The rear half of a mobile robot's base needs a shell against dust and knocks that slides off rearward under a deck at z = 186. From the floor under the robot's centre (x left, y rear, z up, mm), it sits on M5 threads at (±271, 150, 155) and (±205, 366, 155), meets the front shell at y = 0, and clears a base plate reaching (±326.5, 468.5) at z = 27 to 32, a frame reaching (±255, 235) and posts reaching (±145, 255), both taller than 155, a 56 mm scanner head at y = 410, and a wheel guard of radius 80 round y = 0, z = 75 ±10. Beyond y = 130 it stays below z = 165, the scanner's view. Charging contacts (24 mm, x = 0 and ±38, z = 66), corner lamps (84 × 14 at z = 114, 86 × 32 at z = 71) and a bumper lead (x = −110, z = 40) need openings; 200 a year.

A shell about 670 mm wide at 200 a year suits thermoformed ABS: one simple tool, then a router for the openings. The wall is 3.5 mm. The sides lean 1.5° to leave the tool, and a 40° shoulder leads to a flat top at 158.5, under the scanner's view. Over the wheel the top rises to 172.5, because the guard reaches 165 when the wheel is up.

The top is cut away 4 mm clear of frame and posts. A 60 mm slot runs from this opening to the scanner, so the shell can slide off past its head. The wheel arch has a radius of 83 mm and is open at the seam for the same reason.

The charging window is 110 × 36 mm, round contacts that span 100 mm, in a shallow flat recess. Both lamp windows of a corner are routed from one direction, which saves a set-up. Four 6.6 mm holes give the M5 screws play for forming errors.

The model, in build123d:

```python
"""Rear cover, drawn half a turn about z from its place on the robot: its end, here called the nose, points to -y, and x to the robot's right. z = 0 is the floor."""

import functools
import math
from build123d import *

SIDES = (-1, 1)  # right, left, as one looks out over the shell's end
HANDS = ("right", "left")
CLEAR = {3: 3.4, 4: 4.5, 5: 5.5, 6: 6.6, 8: 9}  # ISO 273 clearance holes
BASE_PLAN = (333, 475, 1000, 165)
COVER_WALL, COVER_DRAFT, SEAM = 3.5, 1.5, 1
SKIRT_Z, KNEE_Z, COVER_TOP, HUMP_TOP = 25, 138, 158.5, 172.5
SHOULDER, KNEE_R, COVER_R = 40, 12, 8  # the shoulder's lean, and the blends below and above it
HUMP_HALF, HUMP_FOOT = 98, 126
SCOOP_HALF, SCOOP_Y, SCOOP_Z, SCOOP_LEAN, SCOOP_R = 76, 466, 57, 25, 12
COVER_OPENING, POST_NOTCH, OPENING_R = (259, 239), (149, 259), 6
ARCH_R = 83
NOSE_WINDOW, NOSE_WINDOW_Z, NOSE_WINDOW_R = (110, 44), 87, 4
DOCK_WINDOW = (110, 36)
BUMPER_TAIL = (110, -461, 40)
BUMPER_SLOT = (16, 10)
LENS_RIM = 4
LENS_PLAY = 0.2
CORNER_CUT = 30  # both corner windows are routed from this bearing
BAR, BAR_Z, BAR_ANGLE = (84, 14), 114, 39.5
CORNER_WINDOW, CORNER_WINDOW_Z, CORNER_WINDOW_ANGLE = (86, 32), 71, 19
STRIP, STRIP_Z, STRIP_ANGLE = (106, 9), 146, 8.9
MARK, MARK_SLANT, MARK_PITCH, MARK_COUNT, MARK_R = (22, 42), 13, 37, 4, 3
GAUGE_Y, GAUGE_Z = -170, 82
BAY = 231
LUG_Y = 150
CASTOR_X = 205
STANDOFF_Y = 366
WHEEL_D = 150
AXLE_Z = WHEEL_D / 2
ARM_X = 271
TRAVEL = 10
SCANNER_Y = 410
SCANNER_SLOT = 60
CONTACT_Z = 66


def tan(degrees):
    return math.tan(math.radians(degrees))


def grid(dx, dy):
    return [(i * dx / 2, j * dy / 2) for j in (-1, 1) for i in (-1, 1)]


def rim(dx, dy):
    return [grid(dx, dy)[k] for k in (0, 1, 3, 2)]


def corner_of(size):
    """Centre of a plan's corner, and half the angle of its bow."""
    a, b, bow, corner = size
    turn = math.asin((a - corner) / (bow - corner))
    return a - corner, b - bow + (bow - corner) * math.cos(turn), turn


def plan(size, inset=0, z=0):
    a, b, bow, corner = (v - inset for v in size)
    _, cy, turn = corner_of(size)
    jx, jy = bow * math.sin(turn), b - bow + bow * math.cos(turn)
    with BuildSketch(Plane.XY.offset(z)) as outline:
        with BuildLine():
            for k in SIDES:
                Line((k * a, -k * cy), (k * a, k * cy))
                RadiusArc((k * a, k * cy), (k * jx, k * jy), -corner)
                RadiusArc((k * jx, k * jy), (-k * jx, k * jy), -bow)
                RadiusArc((-k * jx, k * jy), (-k * a, k * cy), -corner)
        make_face()
    return outline.sketch


def outline(points, plane=Plane.XY):
    """A polygon; a point's third number is the radius of its corner."""
    with BuildSketch() as shape:
        with BuildLine():
            Polyline(*[p[:2] for p in points], close=True)
        make_face()
        for x, y, r in (p for p in points if len(p) > 2):
            fillet(shape.vertices().sort_by_distance((x, y, 0))[0], r)
    return plane * shape.sketch


def rounded(size, r, plane=Plane.XY):
    with BuildSketch(plane) as shape:
        if 2 * r < min(size[:2]):
            RectangleRounded(*size[:2], r)
        else:
            SlotOverall(*size[:2])
    return shape.sketch


def holes(d, spots, plane=Plane.XY):
    with BuildSketch(plane) as shape:
        with Locations(*spots):
            Circle(d / 2)
    return shape.sketch


def level(part, z):
    return part.edges().filter_by(lambda e: abs(e.position_at(0.5).Z - z) < 0.01 and abs(e.position_at(0).Z - z) < 0.01)


CORNER_X, CORNER_Y, _ = corner_of(BASE_PLAN)


def cover_inset(z, depth=0):
    """How far the cover's surface, or one that lies depth under it, stands in from the plan at that height."""
    return max((z - SKIRT_Z) * tan(COVER_DRAFT) + depth, (KNEE_Z - SKIRT_Z) * tan(COVER_DRAFT) + (z - KNEE_Z) * tan(SHOULDER) + depth / math.cos(math.radians(SHOULDER)))


def upright(x, y, bearing, z=0):
    """An upright plane through (x, y) that faces that bearing."""
    out = (math.cos(math.radians(bearing)), math.sin(math.radians(bearing)), 0)
    return Plane(origin=(x, y, z), x_dir=(-out[1], out[0], 0), z_dir=out)


def corner_plane(side, end, angle, z=0):
    return upright(side * CORNER_X, end * CORNER_Y, end * (90 - side * (90 - angle)), z)


def bow_plane(angle, z=0):
    return upright(0, BASE_PLAN[2] - BASE_PLAN[1], angle - 90, z)


def scoop_plane(depth):
    lean = math.radians(COVER_DRAFT)
    return Plane(origin=(0, -SCOOP_Y, SCOOP_Z), x_dir=(1, 0, 0), z_dir=(0, -math.cos(lean), math.sin(lean))).offset(-depth)


def scoop(depth):
    """The flat recess round the nose's window."""
    flare, spread = 15, depth * tan(SCOOP_LEAN / 2)
    sections = [outline([(x, KNEE_Z + y) for x, y in rim(2 * (SCOOP_HALF + grow), 2 * (KNEE_Z + grow))], scoop_plane(depth - out)) for out, grow in ((0, spread), (flare, spread + flare / tan(SCOOP_LEAN)))]
    with BuildPart() as recess:
        loft(sections)
        fillet(recess.edges() - recess.faces().sort_by(SortBy.AREA)[-1].edges(), SCOOP_R + depth)
    return recess.part


@functools.cache
def cover_body(depth=0, low=SKIRT_Z):
    """The base's outer body, or the one that lies depth under it."""
    knee = KNEE_Z - depth * (1 / math.cos(math.radians(SHOULDER)) - 1) / (tan(SHOULDER) - tan(COVER_DRAFT))
    top, hump, over = COVER_TOP - depth, HUMP_TOP - depth, HUMP_TOP + 10
    slip = depth * math.tan(math.atan2(HUMP_TOP - COVER_TOP, HUMP_FOOT - HUMP_HALF) / 2)
    reach = BASE_PLAN[1] + 20
    ramp = [(reach, top), (HUMP_FOOT - slip, top, 10 + depth), (HUMP_HALF - slip, hump, 14 - depth)]
    with BuildPart() as body:
        loft([plan(BASE_PLAN, cover_inset(z, depth), z) for z in (low, knee, over)], ruled=True)
        fillet(level(body.part, knee), KNEE_R - depth)
        extrude(outline([*ramp, *[(-p[0], *p[1:]) for p in ramp[::-1]], (-reach, over + 1), (reach, over + 1)], Plane.YZ), amount=reach, both=True, mode=Mode.SUBTRACT)
        fillet(body.edges().filter_by(lambda e: e.position_at(0.5).Z > top - 0.01 and (abs(e.position_at(0.5).X) > 1 or abs(e.position_at(0.5).Y) > BAY)), COVER_R - depth)
        add(scoop(depth), mode=Mode.SUBTRACT)
    return body.part


def slanted_window(size, z, radius, skew, r):
    """The window for a lens that stands skew degrees off the bearing from which it is routed."""
    far, near = radius - cover_inset(z - size[1] / 2), radius - cover_inset(z + size[1] / 2, COVER_WALL)
    ends = [k * size[0] / 2 * math.cos(math.radians(skew)) + math.sqrt(q ** 2 - size[0] ** 2 / 4) * math.sin(math.radians(skew)) for k in SIDES for q in (far, near)]
    return Pos((max(ends) + min(ends)) / 2, z) * rounded((max(ends) - min(ends) + 4 * LENS_PLAY, size[1] + 2 * LENS_PLAY), r + LENS_PLAY)


def marks(grow=0):
    w, h = MARK[0] / 2 + grow, MARK[1] / 2 + grow
    corners = [(-w - MARK_SLANT / 2, -h), (w - MARK_SLANT / 2, -h), (w + MARK_SLANT / 2, h), (-w + MARK_SLANT / 2, h)]
    return [outline([(x + MARK_PITCH * (k - (MARK_COUNT - 1) / 2), y, MARK_R + grow) for x, y in corners]) for k in range(MARK_COUNT)]


def cover_windows(front):
    """What is routed from the sides: (name, plane outside the cover, outlines on it, how deep)."""
    a, b, bow, corner = BASE_PLAN
    window, z = (NOSE_WINDOW, NOSE_WINDOW_Z) if front else (DOCK_WINDOW, CONTACT_Z)
    nose = [Pos(0, z) * rounded(window, NOSE_WINDOW_R), Pos(*BUMPER_TAIL[::2]) * rounded(BUMPER_SLOT, BUMPER_SLOT[1] / 2)]
    if front:
        nose += [slanted_window(STRIP, STRIP_Z, bow, s * STRIP_ANGLE, STRIP[1] / 2) for s in SIDES]
    cuts = [("nose", bow_plane(0).offset(bow), nose, 42)]
    for side, hand in zip(SIDES, HANDS):
        lamps = [slanted_window(BAR, BAR_Z, corner, side * (CORNER_CUT - BAR_ANGLE), BAR[1] / 2),
                 slanted_window(CORNER_WINDOW, CORNER_WINDOW_Z, corner, side * (CORNER_CUT - CORNER_WINDOW_ANGLE), LENS_RIM)]
        cuts.append((hand + " corner", corner_plane(side, -1, CORNER_CUT).offset(corner), lamps, 30))
        arch = [Pos(0, AXLE_Z + TRAVEL - ARCH_R) * Rot(0, 0, 90) * rounded((4 * ARCH_R, 2 * ARCH_R), ARCH_R)]
        gauge = [Pos(side * GAUGE_Y, GAUGE_Z) * m for m in marks(LENS_PLAY)] if front else []
        cuts.append((hand + " side", upright(side * a, 0, 90 - 90 * side), gauge + arch, 40))
    return cuts


COVER_SCREWS = [(s * x, -y) for x, y in ((ARM_X, LUG_Y), (CASTOR_X, STANDOFF_Y)) for s in SIDES]
front = False

with BuildPart() as shell:
    add(cover_body())
    add(cover_body(COVER_WALL, SKIRT_Z - 10), mode=Mode.SUBTRACT)
    split(bisect_by=Plane.XZ.offset(SEAM / 2))
    top = Plane.XY.offset(KNEE_Z)
    for opening in (COVER_OPENING, POST_NOTCH):
        extrude(rounded([2 * v for v in opening], OPENING_R, top), amount=KNEE_Z, mode=Mode.SUBTRACT)
    extrude(top * Rot(0, 0, 90) * rounded((2 * SCANNER_Y + SCANNER_SLOT, SCANNER_SLOT), SCANNER_SLOT), amount=KNEE_Z, mode=Mode.SUBTRACT)  # it slides off past the scanner
    extrude(holes(CLEAR[6], COVER_SCREWS, top), amount=KNEE_Z, mode=Mode.SUBTRACT)
    for _, plane, windows, depth in cover_windows(front):
        for window in windows:
            extrude(plane * window, amount=depth, dir=-plane.z_dir, mode=Mode.SUBTRACT)

result = shell.part
```
